A wafer clamp reports its grip by a flag that passes two slot sensors. Each sensor rides on a slide and is set by hand, 1.5 mm up or down. Design the post that carries both slides; 300 a year.

Datum: the base's top face, midway across the post; x is to the right, seen from behind. In mm:
- Base: screw hole 4.5 at x -3, dowel 3 at x 4.5, 4 proud.
- The slides' backs lie 4 in front of the line through these. At mid-setting they span 14.9 to 27.9 and 33.3 to 46.3 up.
- Each back has a tongue at x 0, 4.88 wide and 1 high, with an M3 clamping thread 22.9 and 38.3 up.
- Each slide has an ear beside the post, from 8.5 to 15 off centre: the lower to the right, the upper to the left.
- An M3 setting screw hangs in each ear at x 12 and -12. Their tips need footings 11.4 and 29.8 up.
- A lift carrier comes down to 47 up. It covers only the post's rear right corner, and passes 1.7 behind the upper slide's ear.

Setting needs three things from the post: a straight guide, a footing for each screw, and a clamp that does not shift the slide sideways.

A groove 5 mm wide guides both tongues with 0.12 mm of play, so a 13 mm slide can tilt by 0.12/13, about 0.5°. It is 1.3 mm deep for a 1 mm tongue, so the slide seats on the post's face. It is open at the top.

Two lugs, 5 mm thick, reach 15 mm from the centre under the setting screws. At the lowest setting the ears still clear them by 2 mm. One turn of an M3 screw moves a slide 0.5 mm.

The clamp screws come from behind through upright slots of 6.4 x 3.4 mm, which is a clearance hole plus 3 mm of travel.

The lugs stand out from the 16 x 8 mm body, so I mill the post from 6061-T6 plate and anodise it. It is 45 mm high, 2 mm under the carrier. An M4 thread and a dowel hole hold its foot.

The model, in build123d:

```python
"""Jaw sensor post. A groove for the sensors' slides, with a slot for each one's clamp screw and a lug under its setting screw"""

from math import hypot, sqrt
from build123d import *

UP = (0, 0, 1)
DOWN = (0, 0, -1)
PX = (1, 0, 0)
NX = (-1, 0, 0)
PY = (0, 1, 0)
CUT, CENTRE = Mode.SUBTRACT, [(0, 0)]


def standing(z, points=CENTRE):
    return [Pos(*p, z) for p in points]


def spots(way, level, points):
    """Places of holes and screws on the face that looks along way; points give the other two coordinates."""
    k = [abs(v) for v in way].index(1)
    return [Plane((*p[:k], level, *p[k:]), z_dir=way).location for p in points]


PITCH = {2: 0.4, 2.5: 0.45, 3: 0.5, 4: 0.7, 5: 0.8}
CLEARANCE = {2: 2.4, 2.5: 2.9, 3: 3.4, 4: 4.5, 5: 5.5}
THREAD_DEPTH = {2: 5, 2.5: 6, 3: 7, 4: 8.5}
SLIP = 0.02
EDGE = 0.3
DOWEL_D = 3
DOWEL_PROUD = 4
WAFER_R = 150
BASE_T = 10
FLAT_BAR = (16, 8)
FLAT_FOOT, FLAT_DOWEL = [(-3, 0)], [(4.5, 0)]  # a flat post stands free, so a dowel beside its screw keeps its aim
GROOVE_DEPTH = 1  # the height of the slides' tongues; their groove is cut deeper by EDGE
SENSOR_T = 6
SENSOR_FOOT_END = 10
FLAG_T = 1
SHUT_R = WAFER_R - 1  # empty jaws close to 1 inside the wafer's rim
LINK_IN = (10, 135)
LINK_OUT = (17.5, 147)
LINK_L = hypot(LINK_OUT[0] - LINK_IN[0], LINK_OUT[1] - LINK_IN[1])
GRIP = Rot(0, 0, 130)
YOKE_W = 18
GAUGE_DISCS = (300.6, 299)
ROD_ON_GAUGES = [round(LINK_OUT[1] - LINK_IN[1] - sqrt(LINK_L ** 2 - (LINK_OUT[0] - LINK_IN[0] + d / 2 - SHUT_R) ** 2), 1) for d in GAUGE_DISCS]
JAW_BLADE_Z = (34, 46)
JAW_SENSOR_AT, JAW_SENSOR_Z = ((YOKE_W + FLAG_T) / 2, -40), [edge + rise for edge, rise in zip(JAW_BLADE_Z, ROD_ON_GAUGES)]
JAW_SENSORS = [GRIP * Plane((*JAW_SENSOR_AT, z), across, PY).location for z, across in zip(JAW_SENSOR_Z, (PX, NX))]
SLIDE_X, SLIDE_Y, SLIDE_T, SLIDE_TONGUE = (-7, 15), (-SENSOR_T / 2, SENSOR_FOOT_END), 8, 5
SLIDE_CLAMP = [(0, 2)]
SLIDE_SETTING = 1.5
SLIDE_GROOVE_L = 35
SETTING_SCREW_X, SETTING_SCREW_L, LUG_H, LUG_FILLET = 12, 20, 5, 2.2
LUGS = [(side * SETTING_SCREW_X, z - side * sum(SLIDE_Y) / 2 - SETTING_SCREW_L / 2 - BASE_T) for side, z in zip((1, -1), JAW_SENSOR_Z)]
JAW_POST, JAW_POST_TOP = GRIP * Pos(*JAW_SENSOR_AT, BASE_T) * Pos(0, -SLIDE_T - FLAT_BAR[1] / 2), 55


def outline(points, plane=Plane.XY):
    """A sketch through corners (a, b) or (a, b, radius)."""
    with BuildSketch(plane) as sketch:
        Polygon(*[p[:2] for p in points], align=None)
        for a, b, radius in (p for p in points if len(p) == 3):
            fillet(sketch.vertices().sort_by_distance((a, b, 0))[0], radius)
    return sketch.sketch


def profile(points, width, mode=Mode.ADD):
    """An outline in x and z, extruded evenly to both sides."""
    extrude(outline(points, Plane.XZ.offset(width / 2)), width, dir=PY, mode=mode)


def drill(places, d, depth):
    with Locations(*places):
        Cylinder(d / 2, depth, align=(Align.CENTER, Align.CENTER, Align.MAX), mode=CUT)


def tap(places, m, depth=None):
    """A blind thread, with the tap drill three pitches deeper."""
    depth = depth or THREAD_DEPTH[m]
    drill(places, m, depth)
    drill(places, m - PITCH[m], depth + 3 * PITCH[m])


def window(places, length, width, depth, radius=None):
    """A pocket or opening with corners of this radius, or else with round ends."""
    with BuildSketch(*[Plane(p) for p in places]) as sketch:
        if radius:
            RectangleRounded(length, width, radius)
        else:
            SlotOverall(length, width)
    extrude(sketch.sketch, -depth, mode=CUT)


def ream(places, fit=SLIP, depth=DOWEL_PROUD):
    """Blind holes for dowels that go in so deep."""
    drill(places, DOWEL_D + fit, depth + 1)
    drill(places, DOWEL_D - 0.2, depth + 2)


def dowel_holes(points):
    ream(spots(DOWN, 0, points))


(width, thick), height = FLAT_BAR, JAW_POST_TOP - BASE_T
right, left = ([(side * x, *rest) for x, *rest in (
    (width / 2, 0), (width / 2, z - LUG_H, LUG_FILLET), (SLIDE_X[1], z - LUG_H), (SLIDE_X[1], z), (width / 2, z, LUG_FILLET), (width / 2, height))]
    for side, (_, z) in zip((1, -1), LUGS))
slots = [JAW_POST.inverse() * sensor * p * Rot(0, 0, 90) for sensor in JAW_SENSORS for p in standing(-SLIDE_T, SLIDE_CLAMP)]
with BuildPart() as part:
    profile(right + left[::-1], thick)
    window([Plane((0, thick / 2, height), UP, PY).location], 2 * SLIDE_GROOVE_L, SLIDE_TONGUE, GROOVE_DEPTH + EDGE)
    window(slots, CLEARANCE[3] + 2 * SLIDE_SETTING, CLEARANCE[3], thick)
    tap(spots(DOWN, 0, FLAT_FOOT), 4)
    dowel_holes(FLAT_DOWEL)

result = part.part
```
